The display of a fuse monitor sits on a live circuit board, behind an opening in the housing. This part closes the opening so that the display can be read but not touched. One per monitor, 20,000 a year.

Datum: the display's centre and the board's front face.

- The display module is 16 × 15 mm and 6.3 mm high.
- The housing's inner face is 8.2 mm above the board. Its opening is 13 × 11 mm, and its raised bezel ends at 10.8 mm.
- Key switches begin 15 mm to the right of the centre.
- It drops on by hand before the housing, with no glue or screws.

If the lens is trapped between board and housing, it needs no fixing of its own. It is therefore a stepped cap: a skirt round the module, and a smaller window that rises through the housing's opening.

The skirt is 19.2 × 18.2 mm outside, with 0.4 mm of room round the module, and stands on the board. Its shoulder ends at 8.0 mm, 0.2 mm below the housing, so it can't come out forwards. The window part is 12.6 × 10.6 mm, 0.2 mm clear all round, and ends 0.3 mm below the bezel, which protects it from scratches.

Clear polycarbonate V0 withstands a poke and resists flame. Walls and front are 1.0 to 1.2 mm thick, so the face cools evenly and stays clear. The tool is polished, and the gate is at the rim of the skirt, out of sight.

CAD program (build123d, mm):

```python
"""Display lens. A clear cap.

Z points forwards, along the display's centre line; the board's front face is at Z = 156.6, not 0.
"""

from build123d import *

DRAFT = 0.55
PLAY = 0.2
SHELL_Z = 167
SHELL_WALL = 2.2
SCREEN_SIZE = (13, 11)
MODULE = (16, 15)
BOARD_T = 1.6
BOARD_Z = 155
BOARD_TOP = BOARD_Z + BOARD_T
CUT = Mode.SUBTRACT


def outline(*points):
    face = Face(Wire.make_polygon(points))
    return face if face.normal_at().Z > 0 else Face(Wire.make_polygon(points[::-1]))


def rect(u0, u1, v0, v1):
    return outline((u0, v0), (u1, v0), (u1, v1), (u0, v1))


def bar(half, v0, v1, u=0):
    return rect(u - half, u + half, v0, v1)


def tile(u, v, wide, high):
    return bar(wide / 2, v - high / 2, v + high / 2, u)


def pad(faces, start, end, plane=Plane.XY, mode=Mode.ADD, draft=DRAFT):
    """Extrudes faces from start to end along the plane's axis; beyond 3 mm they narrow by the draft."""
    way, rise = sum(plane.z_dir), Vector(0, 0, abs(end - start))
    faces = [f for shape in (faces if isinstance(faces, list) else [faces]) for f in shape.faces()]
    solids = [Solid.extrude_taper(f, rise, draft) if draft and rise.Z > 3 else Solid.extrude(f, rise) for f in faces]
    add([plane.offset(way * start) * (s if way * (end - start) > 0 else s.mirror(Plane.XY)) for s in solids], mode=mode)


under, (wide, high) = SHELL_Z - SHELL_WALL - PLAY, SCREEN_SIZE
with BuildPart() as lens:
    pad(tile(0, 0, MODULE[0] + 3.2, MODULE[1] + 3.2), BOARD_TOP, under)
    pad(tile(0, 0, wide - 2 * PLAY, high - 2 * PLAY), under, SHELL_Z + 0.1)
    pad(tile(0, 0, MODULE[0] + 0.8, MODULE[1] + 0.8), BOARD_TOP, under - 1.2, mode=CUT)
    pad(tile(0, 0, wide - 2.4, high - 2.4), under - 1.2, SHELL_Z - 1.1, mode=CUT)

result = lens.part
```
